The first cell in a lamp's battery case needs a terminal that takes its plus pip and passes the current to a wire. Datum: the cell's axis, on the wall behind the terminal.

- AA cell; its pip is 5.1 mm across and must stop 1.0 mm in front of the wall. It presses with about 5 N.
- The terminal is pushed from above into a slot in the PP case: 10 mm high, centred on the axis, 14.0 mm wide at the bottom and 14.2 at the top, at least 0.6 mm thick. It must not lift out with the cell.
- The wall has an upright gap, centred 4 mm to the left of the axis and 2.6 mm wide near the slot's bottom. A wire of 0.9 mm over its insulation comes through it, and is soldered on before the terminal goes in.
- Current about 40 mA, dry air.
- 20,000 lamps a year, one in each.

This is a rigid terminal: the force comes from the other end of the cell, and the wall takes it. It is stamped from 0.4 mm DC01 steel in a progressive die and plated with 5 µm of nickel, which takes solder and keeps the contact clean.

The plate measures 13.8 x 10 mm. Barbs 0.4 mm high on both ends widen it to 14.6 mm, so they bite into the slot's ends and keep it down when the cell is pulled out.

A dimple on the axis stands 0.6 mm proud. Added to the plate's thickness, it sets the pip at 1.0 mm from the wall.

The 1 mm solder hole sits 4 mm left of the axis and 3.5 mm below it, in line with the gap, so the joint lies in the gap and the plate can sit flat. The hole keeps 1 mm of metal to the lower edge and about 2 mm to the dimple.

The model, in CadQuery:

```python
"""Plus contact."""

import cadquery as cq

PITCH = 16
STRIP, PLATE_H, SLOT_PLAY = 0.4, 10, 0.2
TOOTH, TOOTH_L, TOOTH_Y = 0.4, 2, 2.5  # barbs on a plate's edges, which bite into the ends of its slot
DIMPLE_D, DIMPLE_H = 4, 0.6
POST_WEB = 2
GAP_X = 20
WIRE_HOLE = 1
TAG = (PITCH - GAP_X, -3.5)  # solder hole, from the cell's axis


def plate_width(bays):
    return bays * PITCH - POST_WEB - SLOT_PLAY


bays = 1
dimple_x = 0

tooth = (
    cq.Workplane("XY")
    .polyline([(TOOTH, 0), (0, TOOTH_L / 2), (-TOOTH, 0), (0, -TOOTH_L / 2)])
    .close()
    .extrude(STRIP)
)
teeth = (
    cq.Workplane("XY")
    .rarray(plate_width(bays), 2 * TOOTH_Y, 2, 2)
    .eachpoint(lambda loc: tooth.val().moved(loc))
)
dimple = cq.Workplane(obj=cq.Solid.makeCone(DIMPLE_D / 2 + DIMPLE_H, DIMPLE_D / 2, DIMPLE_H)).translate(
    (dimple_x, 0, 0)
)

plate = (
    cq.Workplane("XY")
    .box(plate_width(bays), PLATE_H, STRIP, centered=(True, True, False))
    .edges("|Z")
    .fillet(STRIP)
    .union(teeth)
    .union(dimple.translate((0, 0, STRIP)))
    .cut(dimple)
    .cut(cq.Workplane("XY").pushPoints([TAG]).circle(WIRE_HOLE / 2).extrude(STRIP))
)

result = plate
```
